- Job: carries and turns the rear sprockets of a tracked robot's main track, carries a swinging flipper outboard, and turns the two sprockets of the flipper's own track.
- Distances are from the robot's centre plane; every bore is 20 mm.
- Support bearings: 20 x 42 x 12 at 38.5 to 50.5 and at 135.5 to 147.5.
- Keyed hubs, for 6 mm keys: 55.5 to 84.5 (this one is driven), 105.5 to 125.5, and two side by side from 186.5 to 226.5.
- Flipper bearings, 20 x 32 x 7: two from 152.5 to 166.5, one from 231.5 to 238.5.
- Loose rings fill the gaps between these from 84.5 outward. The whole stack must be clamped endwise, with an end washer at each end.
- Torque: 40 N m at peak. Side loads at worst: 2.0 kN at 159.5 and 0.4 kN at 211.
- Dry, dusty rubble.
- Four a year.

The side loads settle the strength. About the outer support bearing's middle at 141.5 they give 2.0 kN x 18 mm + 0.4 kN x 70 mm = 64 N m. On a solid 20 mm shaft that is 81 MPa, and the 40 N m of torque adds 25 MPa of shear. The keyslot just inboard sees less bending, 53 N m, on a weaker section, and comes to about the same. 7075-T6 carries this at about a third of steel's weight.

I turn it from bar against the tailstock. One collar, 25 mm across from 50.5 to 55.5, is the only fixed stop. The inner bearing is pressed up to it from one side. Everything else slides on from the outer end, so that length is 0.02 mm under size.

Each end stops 0.5 mm short of its stack, so the M5 end screws clamp the rings and not the shaft. Three keyslots, 25, 18 and 36 mm long, are milled in one line. The longest serves both flipper hubs with a single key.

The part in FreeCAD (millimetres):

```python
"""Drive axle."""

import FreeCAD as App
import Part
from FreeCAD import Vector

PITCH = {2.5: 0.45, 3: 0.5, 4: 0.7, 5: 0.8}  # ISO metric coarse
BEARINGS = {6004: (20, 42, 12, 27), 6804: (20, 32, 7, 23.8), 6903: (17, 30, 7, 21.2), 6001: (12, 28, 8, 17.1),
            6904: (20, 37, 9, 25), 6801: (12, 21, 5, 14.9), 688: (8, 16, 5, 10.6), 7001: (12, 28, 8, 17.1)}  # ISO 15: bore, outside, width; inner ring's outside
KEY_DEPTH = {4: (2.5, 1.8), 6: (3.5, 2.8)}  # DIN 6885: depth in the shaft and in the hub
SLIDE = 0.02
AXLE_D = 20
MAIN_W = 43
MAIN_WIDTH = 104
DISC_L = 20
FRAME_W = 41
SIDE_W = 145
HOUSING_T = 9.5
RING_L = 5
COLLAR_D = 25
INNER_BEARING_W = FRAME_W + HOUSING_T - BEARINGS[6004][2]
OUTER_BEARING_W = SIDE_W - HOUSING_T
MAIN_MIDDLE, DISC_APART = MAIN_W + MAIN_WIDTH / 2, 21
DISC_W = (MAIN_MIDDLE - DISC_APART / 2 - DISC_L, MAIN_MIDDLE + DISC_APART / 2)
HUB_BEARING_W = OUTER_BEARING_W + BEARINGS[6004][2] + RING_L
HUB_SLEEVE_L = 20
ROOT_DISC_W = HUB_BEARING_W + 2 * BEARINGS[6804][2] + HUB_SLEEVE_L
END_BEARING_W = ROOT_DISC_W + 2 * DISC_L + RING_L
AXLE_END_W = END_BEARING_W + BEARINGS[6804][2]
NIP = 0.5  # a shaft ends this much short of its stack, so that the end screw clamps
DRIVE_W = 55.5  # the collar ends and the driven hub begins here


def section(*points):
    """Half a turned section from points (diameter, z) or (diameter, z, chamfer)."""
    flat, out = [Vector(p[0] / 2, 0, p[1]) for p in points], []
    for k, (point, here) in enumerate(zip(points, flat)):
        beside = (flat[k - 1], flat[(k + 1) % len(flat)])
        out += [here + (other - here).normalize() * point[2] for other in beside] if len(point) > 2 else [here]
    return Part.Face(Part.makePolygon([*out, out[0]]))


def tapped(shape, places, screw, depth):
    """Blind threads, with the tapping drill's run-on."""
    for at, way in places:
        shape = shape.cut(Part.makeCylinder(screw / 2, depth, at, way))
        shape = shape.cut(Part.makeCylinder(round(screw - PITCH[screw], 2) / 2, depth + 2 * PITCH[screw], at, way))
    return shape


def keyslot(d, z, width, length):
    """For a DIN 6885 key, P9 wide."""
    r = (width - 0.03) / 2
    x = d / 2 - KEY_DEPTH[width][0]
    low, high = z - (length - width) / 2, z + (length - width) / 2
    wire = Part.Wire([
        Part.LineSegment(Vector(x, r, low), Vector(x, r, high)).toShape(),
        Part.Arc(Vector(x, r, high), Vector(x, 0, high + r), Vector(x, -r, high)).toShape(),
        Part.LineSegment(Vector(x, -r, high), Vector(x, -r, low)).toShape(),
        Part.Arc(Vector(x, -r, low), Vector(x, 0, low - r), Vector(x, r, low)).toShape(),
    ])
    return Part.Face(wire).extrude(Vector(10, 0, 0))


IDLE_KEYS = [(DISC_W[0] + 11, 18), (DISC_W[1] + DISC_L / 2, 18), (ROOT_DISC_W + DISC_L, 36)]  # middle and length
DRIVE_KEYS = [(DRIVE_W + 15, 25), *IDLE_KEYS[1:]]
shoulder = DRIVE_W
keys = DRIVE_KEYS

a, b, collar, d = INNER_BEARING_W + NIP, AXLE_END_W - NIP, FRAME_W + HOUSING_T, AXLE_D - SLIDE
p = section((0, a), (AXLE_D, a, 0.5), (AXLE_D, collar), (COLLAR_D, collar), (COLLAR_D, shoulder), (d, shoulder), (d, b, 0.5), (0, b))
p = p.revolve(Vector(0, 0, 0), Vector(0, 0, 1), 360)
p = tapped(p, [(Vector(0, 0, a), Vector(0, 0, 1)), (Vector(0, 0, b), Vector(0, 0, -1))], 5, 10)
for z, length in keys:
    p = p.cut(keyslot(AXLE_D, z, 6, length))

result = p
Part.show(result)
```
